- Carries and turns the curved door of a delivery robot through 90 degrees, clockwise from above.
- Datum: door axis on the shelf's top face; x through the middle of the shut door.
- Bearing 10 x 26 x 8 mm on the axis, from 8 to 16 high, bonded in with epoxy. A second one in the door's top, from 318 to 326 high, keeps the door upright but carries no weight.
- Door: 100 degrees wide, about 0.4 kg. Its lower edge stands at 19 high, inner radius 194. It has four 3.2 mm holes at 26 high, at ±12 and ±36 degrees, for 2.9 x 9.5 mm tapping screws.
- Drive: brass pinion, module 1, 20 teeth, centred at radius 170 and -45 degrees, from 5.75 to 13.25 high. Door torque up to 4 N m.
- To be met at the ends of travel: 10 mm buffers, 8 high, at (117, 6.2) and (-6.2, -117); switch levers at radius 96, from 1.4 to 5 high.
- A 6 mm bolt at (110, -4.5) locks the shut door. Its tip stands 0.5 high when down and 6.5 when up.
- 3,000 a year, indoors.

One moulding can be hub, arm, gear and stop together. Glass-filled PA6 gives stiffness over the 190 mm reach and runs against brass.

The body is a 3 mm sector web, from 16 to 19 high, so the door's edge stands straight on it. Four ribs, 12 mm high, run from the hub to the four screw lugs and resist sagging.

The internal rack has a pitch radius of 180 mm, which gives 18 to 1 with the pinion. It spans 99 degrees for a travel of 90. At 4 N m its teeth carry 4 / 0.18 = 22 N. They overlap the pinion by 5.25 mm, and the web clears the pinion's top by 2.75 mm, which leaves room for sag.

One fin, 2.4 mm thick, hangs below the web between radii 84 and 124. It meets switches, buffers and bolt. It ends 2.5 mm above the shelf: 2 mm over the lowered bolt, and 4 mm below the raised bolt's tip.

The part in CadQuery (millimetres):

```python
"""Door carrier. Heights count from the ground under the robot: the shelf's top face lies at z = 572."""

import math
import cadquery as cq

WALL = 3
COVE = WALL / 2
RIB_DRAFT = 3
DOOR_R0 = 196.5
DOOR_R1 = 192.5
DOOR_Z0 = 589
DOOR_Z1 = 898
DOOR_T = 2.5
DOOR_HALF = 50
MODULE = 1
RACK_TEETH = 360
TOOTH_Z = 580
TOOTH_H = 8
WEB_Z, RIM_TOP, DOOR_SCREW_Z, DOOR_SCREW_ANGLES = TOOTH_Z + TOOTH_H, 607, 598, (-36, -12, 12, 36)
WEB_TOP = WEB_Z + WALL  # the door's lower edge stands on it
BEARING_D = 26
BEARING_SEAT = BEARING_D + 0.15
FIN_R0 = 84
FIN_R1 = 124
FIN_T = 2.4
FIN_H = 13.5


def polar(r, angle):
    a = math.radians(angle)
    return (r * math.cos(a), r * math.sin(a))


def slope(angle):
    return math.tan(math.radians(angle))


def figure(points):
    """A face through these corners; a third number is that corner's radius."""
    corners = [p[:2] for p in points]
    face = cq.Sketch().polygon(corners + corners[:1])
    for x, y, radius in (p for p in points if len(p) == 3):
        face = face.vertices(cq.selectors.NearestToPointSelector((x, y, 0))).fillet(radius).reset()
    return face


def turned(points, arc=360):
    """A profile of (radius, z) revolved about z."""
    return cq.Workplane("XZ").placeSketch(figure(points)).revolve(arc, (0, 0, 0), (0, 1, 0))


def arc_band(profile, half=DOOR_HALF):
    """A profile of (radius, z) revolved over the angles -half to half."""
    return turned(profile, 2 * half).rotate((0, 0, 0), (0, 0, 1), -half)


def door_r(z):
    return DOOR_R0 + (DOOR_R1 - DOOR_R0) * (z - DOOR_Z0) / (DOOR_Z1 - DOOR_Z0)


def seat(z):
    return door_r(z) - DOOR_T - 0.05


def sector(z0, z1, hub, draft):
    """The door's share of the circle, with room for a hub at the axis; it narrows from z0 to z1."""
    half = [polar(330, DOOR_HALF), polar(70, DOOR_HALF), (0, hub)]
    outline = half + [(x, -y) for x, y in half[::-1]]
    return cq.Workplane("XY", origin=(0, 0, z0)).polyline(outline).close().extrude(z1 - z0, taper=draft)


def gear(teeth, low, high, thinner, first, count):
    """The corners of a sector with involute teeth of 20 degrees from radius low to high, the first at this angle."""
    pitch = MODULE * teeth / 2
    base = pitch * math.cos(math.radians(20))

    def involute(r):
        a = math.acos(min(base / r, 1))
        return math.degrees(math.tan(a) - a)

    def half(r):
        return 90 / teeth - math.degrees(thinner / 2 / pitch) + involute(pitch) - involute(r)

    points = [(0, 0)]
    for k in range(count):
        a = first + 360 * k / teeth
        points += [polar(low, a - half(low)), polar(high, a - half(high))]
        points += [polar(high, a + half(high)), polar(low, a + half(low))]
    points.append(polar(low, first + 360 * count / teeth - half(low)))
    return points


pitch = MODULE * RACK_TEETH / 2
rib_top = RIM_TOP - 4

rack = arc_band(
    [
        (pitch - 2, TOOTH_Z),
        (pitch + 3.3, TOOTH_Z),
        (pitch + 3.5, WEB_Z, COVE),
        (pitch + 6, WEB_Z),
        (pitch + 6, WEB_Z + 1),
        (pitch - 2, WEB_Z + 1),
    ],
    DOOR_HALF - 0.5,
)
teeth = gear(RACK_TEETH, pitch - MODULE, pitch + 1.25 * MODULE, -0.15, -DOOR_HALF, 2 * DOOR_HALF + 1)
rack = rack.cut(cq.Workplane("XY", origin=(0, 0, TOOTH_Z)).polyline(teeth).close().extrude(TOOTH_H))

foot = [(seat(WEB_TOP) - 3.2, WEB_TOP, COVE), (seat(WEB_TOP) - 6, WEB_TOP), (seat(WEB_TOP - 1), WEB_TOP - 1)]
rim = arc_band([*foot, (seat(RIM_TOP), RIM_TOP), (seat(RIM_TOP) - 2.6, RIM_TOP)], DOOR_HALF + 1)
rim = rim.intersect(sector(WEB_Z, RIM_TOP + 1, 20, 1))

carrier = (
    arc_band([(0, WEB_Z), (DOOR_R0, WEB_Z), (DOOR_R0, WEB_TOP), (0, WEB_TOP)])
    .union(turned([(0, TOOTH_Z), (15.8, TOOTH_Z), (16, WEB_Z, COVE), (22, WEB_Z), (22, WEB_TOP), (0, WEB_TOP)]))
    .union(rack)
    .union(rim)
)

# a rib from the hub to each screw's lug
flank = [(WALL, WEB_TOP - 1), (WALL, WEB_TOP), (FIN_T / 2, WEB_TOP, FIN_T / 2), (FIN_T / 2 - 0.2, rib_top)]
rib = (
    cq.Workplane("YZ", origin=(17, 0, 0))
    .placeSketch(figure(flank + [(-y, *rest) for y, *rest in flank[::-1]]))
    .extrude(172)
)
lug = (
    cq.Workplane("XY", origin=(seat(WEB_TOP) - 4.7, 0, WEB_TOP))
    .rect(8, 5.6)
    .extrude(rib_top - WEB_TOP, taper=0.7)
)
for a in DOOR_SCREW_ANGLES:
    carrier = carrier.union(rib.rotate((0, 0, 0), (0, 0, 1), a)).union(lug.rotate((0, 0, 0), (0, 0, 1), a))

# draft on their ends
rib_h = RIM_TOP - WEB_TOP
carrier = carrier.cut(
    cq.Workplane(obj=cq.Solid.makeCone(18, 18 + rib_h * slope(RIB_DRAFT), rib_h, cq.Vector(0, 0, WEB_TOP)))
)

# the fin that meets the end switches and buffers
fin = (
    cq.Workplane("XY", origin=((FIN_R0 + FIN_R1) / 2, 0, WEB_Z))
    .workplane(invert=True)
    .rect(FIN_R1 - FIN_R0, FIN_T + 0.1)
    .extrude(FIN_H, taper=0.6)
)
carrier = (
    carrier.union(fin)
    .edges(
        cq.selectors.BoxSelector(
            (FIN_R0 - 2, -FIN_T, WEB_Z - 1), (FIN_R1 + 2, FIN_T, WEB_Z + 1), boundingbox=True
        )
    )
    .fillet(FIN_T / 2)
)

carrier = carrier.cut(
    turned(
        [
            (0, TOOTH_Z),
            (BEARING_SEAT / 2 + 0.5, TOOTH_Z),
            (BEARING_SEAT / 2, TOOTH_Z + 0.5),
            (BEARING_SEAT / 2, WEB_Z),
            (10.5, WEB_Z),
            (10.5, WEB_TOP),
            (0, WEB_TOP),
        ]
    )
)

door_screw_hole = cq.Workplane("YZ", origin=(200, 0, DOOR_SCREW_Z)).circle(2.3 / 2).extrude(-14)
for a in DOOR_SCREW_ANGLES:
    carrier = carrier.cut(door_screw_hole.rotate((0, 0, 0), (0, 0, 1), a))

result = carrier
```
